The upper arm of an outdoor robot swings through 38° on one pivot between two upright plates, and this is the axle. The plates are 8 mm thick and 40.8 mm apart, with reamed 10 mm holes in line. Between them the arm turns on two plastic bushes of 10 mm bore, each 10 mm long, with their outer ends 20.2 mm from the middle. The arm's actuator at full force and the load it then lifts press on the pivot with up to 1,500 N across its axis, mostly at slow speed and often standing still. Sand and rain reach the ends. It must come out with hand tools when the arm is taken off; 20 are wanted a year.

Plastic bushes last only on a hard, smooth shaft, and this one also gets wet. So the pin is 420 stainless, turned, hardened and ground to 9.97 mm. The 0.03 mm of play lets it slip in by hand and keeps the arm's shake small.

Strength isn't the limit. Each side takes 750 N, 9.2 mm from the middle of plate to the middle of bush: 750 × 9.2 / 97 mm³ = 71 MPa. The bushes see 750 N / (10 × 10 mm) = 7.5 MPa.

It is held by a circlip at each end, which crews can remove with pliers. The 9.6 mm grooves start 57.4 mm apart, 0.6 mm more than the plates measure outside, so the rings never bind. They lie beyond the plates, where no bending reaches them. The whole pin is 62.4 mm long, with 0.5 mm chamfers to find the holes.

The part in build123d (millimetres):

```python
"""Shoulder pin."""

from build123d import *

SLACK = 0.4
PIN_FLOAT = 0.6  # a pin's circlips stand so much wider than what lies between them
RUN, SLIP = 0.05, 0.03  # play of a shaft that runs, and of one that slips in
LEAD_IN = 0.5
PIVOT_D, EYE_PIN_D = 10, 8
PIN_PLAY = {PIVOT_D: SLIP, EYE_PIN_D: RUN}
BUSH_FLANGE = 1
CIRCLIP = {8: (0.8, 7.6, 3.2, 1.5, 1.2), 10: (1, 9.6, 3.3, 1.8, 1.5), 20: (1.2, 19, 4, 2.6, 2)}  # DIN 471: thickness, groove, lug, back, plier hole
CLIP_ROOM = 0.1  # a groove is so much wider than its ring
ARM_W = 30
DOWEL_L = ARM_W + SLACK  # the dowels stand proud of the tube, so that its tolerance doesn't count
DISC_T = 4
SHOULDER_SLEEVE_L, SLEEVE_L = DOWEL_L + 2 * DISC_T, 34.4  # each pivot's sleeve fills its fork
CHEEK_T = 8
CHEEK_GAP = SHOULDER_SLEEVE_L + 2 * BUSH_FLANGE + SLACK
LUG_T = 5
LUG_PIN_L = 76
BEAM_W = 20
BEAM_GAP = SLEEVE_L + 2 * BUSH_FLANGE + SLACK
BEAM_OUT = BEAM_GAP / 2 + BEAM_W


def half_section(*corners):
    """The sketch of a round piece, from (diameter, z) corners."""
    with BuildSketch(Plane.XZ) as half:
        Polygon(*[(d / 2, z) for d, z in corners], align=None)
    return half.sketch


def groove(d, z):
    """Corners of the DIN 471 groove that begins at z on a shaft of d."""
    thick, floor = CIRCLIP[round(d)][:2]
    return [(d, z), (floor, z), (floor, z + thick + CLIP_ROOM), (d, z + thick + CLIP_ROOM)]


CHEEK_GRIP, BEAM_GRIP, LUG_GRIP = (width + PIN_FLOAT for width in (CHEEK_GAP + 2 * CHEEK_T, 2 * BEAM_OUT, DOWEL_L + 2 * LUG_T))
PINS = {"shoulder": (PIVOT_D, CHEEK_GRIP), "pivot": (PIVOT_D, BEAM_GRIP), "post": (EYE_PIN_D, CHEEK_GRIP),
        "tail": (EYE_PIN_D, BEAM_GRIP), "lug": (EYE_PIN_D, LUG_GRIP, LUG_PIN_L)}  # diameter, grip between the circlips, length


def pin(size, grip, length=None):
    d, c = size - PIN_PLAY[size], LEAD_IN
    half = length / 2 if length else grip / 2 + 2.5
    side = [*groove(d, grip / 2), (d, half - c), (d - 2 * c, half), (0, half)]
    with BuildPart() as piece:
        revolve(half_section(*[(across, -z) for across, z in side[::-1]], *side), Axis.Z)
    return piece.part


result = pin(*PINS['shoulder'])
```
